Design the rod that links a robot's crank to the tail of its forearm. Its two pivots are parallel and 600 mm apart. Each has a spherical roller bearing, 30 x 62 x 25 mm, whose inner ring sits 7 to 32 mm from the crank's web face, our datum.

At the crank the rod's end turns in a fork with 44 mm of radius round the pin and 41.5 mm between web and boss. The tail's boss is also at 41.5 mm, with a 3 mm guide washer on it. Beside the shoulder, a fixed cheek lies 42 mm from the datum, and a reducer's rim, 80 mm in radius round the shoulder axis, 34 mm. In a crash the line of the pivots comes to 65 mm from the shoulder axis, while the crank's hub reaches 71 mm. Load: 19.1 kN, push or pull, at the drive's peak torque and full reach; 7.2 kN there at its rated torque. 120 a year.

The hub decides the shape. It reaches 6 mm past the line of the pivots, so the shank starts 6 mm outside that line, with nothing to spare at the end of a crash, and is 38 mm wide. Its centre is then 25 mm off the pull. A shank 29 mm thick passes 2 mm under the reducer's rim and has 1102 mm² of section: 17 MPa from the pull, 68 MPa from bending, and 7 MPa because the bearings lie 2 mm to one side. That is 92 MPa together, well below the 240 MPa that 6061-T6 plate bears before it yields. Under a load that reverses for years even a polished bar of the alloy bears only about 97 MPa, and a milled rod with necks less, so this one could crack in time if the peak came in every cycle; at rated torque the stress is 35 MPa. A robot that is to start and stop at peak torque and full reach all day needs the rod in 7075-T6, of which a polished bar bears about 159 MPa. In push it buckles only at about 146 kN.

The eyes have 40 mm radius, which leaves 4 mm in the fork and 9 mm of wall round the bearing. Each bearing is pressed against a 4 mm shoulder and held by a circlip. The eyes are 35 mm thick and end 0.5 mm from the guide washer. Rod and eyes are milled in one piece from plate, with 40 mm necks between them and 1.5 mm chamfers.

The part in CadQuery (millimetres):

```python
"""Push rod. The crank's pivot is at x = y = 0, and the datum, the crank's web face, at z = 58; +y points away from the shoulder."""

import math
import cadquery as cq


def polar(radius, angle, centre=(0, 0)):
    return (centre[0] + radius * math.cos(math.radians(angle)), centre[1] + radius * math.sin(math.radians(angle)))


def sides(corners, inset=0):
    """For each corner of an outline: centre, radius, and the directions of the normals where its arc begins and ends."""
    normals = []
    for (x0, y0, r0), (x1, y1, r1) in zip(corners, corners[1:] + corners[:1]):
        normals.append(math.degrees(math.atan2(y1 - y0, x1 - x0) - math.acos((r0 - r1) / math.hypot(x1 - x0, y1 - y0))))
    return [((x, y), r - inset, normals[k - 1], normals[k - 1] + math.copysign((math.copysign(1, r) * (normals[k] - normals[k - 1])) % 360, r))
            for k, (x, y, r) in enumerate(corners)]


def arch(bends, radius, half, turn, run_out):
    """The outline of a narrow band that passes over one or two centres, turns down by an angle at each end, and runs out straight."""
    left, right = [(*polar(run_out, 90 + way * (90 + turn), polar(radius, 90 + way * turn, at)), half) for at, way in ((bends[0], 1), (bends[-1], -1))]
    return [left, *[(*at, half - radius) for at in bends], right, *[(*at, radius + half) for at in bends[::-1]]]


LEAD = 0.8  # lead-in of milled seats
EDGE = 0.5  # the break on machined edges that a hand meets
RING_PRESS = 0.02
ARM = 600
PUSH_LANE, PUSH_EYE_R, PUSH_EDGE = (61, 96), 40, 1.5
PUSH_SHANK, PUSH_NEAR, PUSH_NECK = (6, 44), 90, 40  # the shank lies behind the line of the pins, and passes under the reducer's rim
PUSH_BENDS = [[(x, y - PUSH_NECK) for x in (start, ARM - start)] for start, y in zip((74, 30), PUSH_SHANK)]
PUSH_OUTLINE = [(0, 0, PUSH_EYE_R), *[(*at, -PUSH_NECK) for at in PUSH_BENDS[0]], (ARM, 0, PUSH_EYE_R), *[(*at, PUSH_NECK) for at in PUSH_BENDS[1][::-1]]]
PUSH_BEVELS = [arch(bends, PUSH_NECK + side * PUSH_EDGE, PUSH_EDGE, *end)  # the chamfers of the shank's near side follow its necks, and run out before the eyes
               for bends, side, end in zip(PUSH_BENDS, (-1, 1), ((43, 2), (8, 8)))]
PUSH_BEARING = (30, 62, 25, 36)
PUSH_CLIP, PUSH_SHOULDER = (65, 2, 2.15, 7.3, 5.5), 4  # groove, ring, slot, lug and back
EYE_LIP = 3
PUSH_MOUTH = PUSH_BEARING[1] - 2 * EYE_LIP  # the bore through the eye's shoulder


def prism(corners, low, high, inset=0):
    arcs = [[polar(r, a, centre) for a in (a0, (a0 + a1) / 2, a1)] for centre, r, a0, a1 in sides(corners, inset)]
    outline = cq.Workplane("XY", origin=(0, 0, low)).moveTo(*arcs[0][0])
    for arc, following in zip(arcs, arcs[1:] + arcs[:1]):
        outline = outline.threePointArc(arc[1], arc[2]).lineTo(*following[0])
    return outline.close().extrude(high - low)


def rim_break(corners, z, size):
    """The cutter that chamfers the edges that lie along this outline in the face at z: a band beside the piece."""
    return prism(corners, z - size - EDGE, z + 2 * size, -size - EDGE).edges("<Z").chamfer(size + 2 * EDGE)


def bearing_eye(low, high, bearing, clip, shoulder, press):
    """Room for a bearing between a shoulder and a circlip."""
    mouth, bore, groove = PUSH_MOUTH / 2, (bearing[1] - press) / 2, clip[0] / 2
    seat = low + shoulder
    slot = seat + bearing[2]
    return (
        cq.Workplane("XZ")
        .polyline([
            (0, low), (mouth + EDGE, low), (mouth, low + EDGE), (mouth, seat),
            (bore, seat), (bore, slot),
            (groove, slot), (groove, slot + clip[2]), (bore, slot + clip[2]),
            (bore, high - LEAD), (bore + LEAD, high), (0, high),
        ])
        .close()
        .revolve(360, (0, 0), (0, 1))
    )


eyes = (
    cq.Workplane("XY", origin=(0, 0, PUSH_NEAR))
    .pushPoints([(0, 0), (ARM, 0)])
    .circle(PUSH_EYE_R)
    .extrude(PUSH_LANE[1] - PUSH_NEAR)
)
rod = prism(PUSH_OUTLINE, PUSH_LANE[0], PUSH_NEAR).union(eyes)
rod = rod.edges("<Z or >Z").chamfer(PUSH_EDGE)
for bevel in PUSH_BEVELS:
    rod = rod.cut(rim_break(bevel, PUSH_NEAR, PUSH_EDGE))
room = bearing_eye(*PUSH_LANE, PUSH_BEARING, PUSH_CLIP, PUSH_SHOULDER, RING_PRESS)
for x in (0, ARM):
    rod = rod.cut(room.translate((x, 0, 0)))

result = rod
```
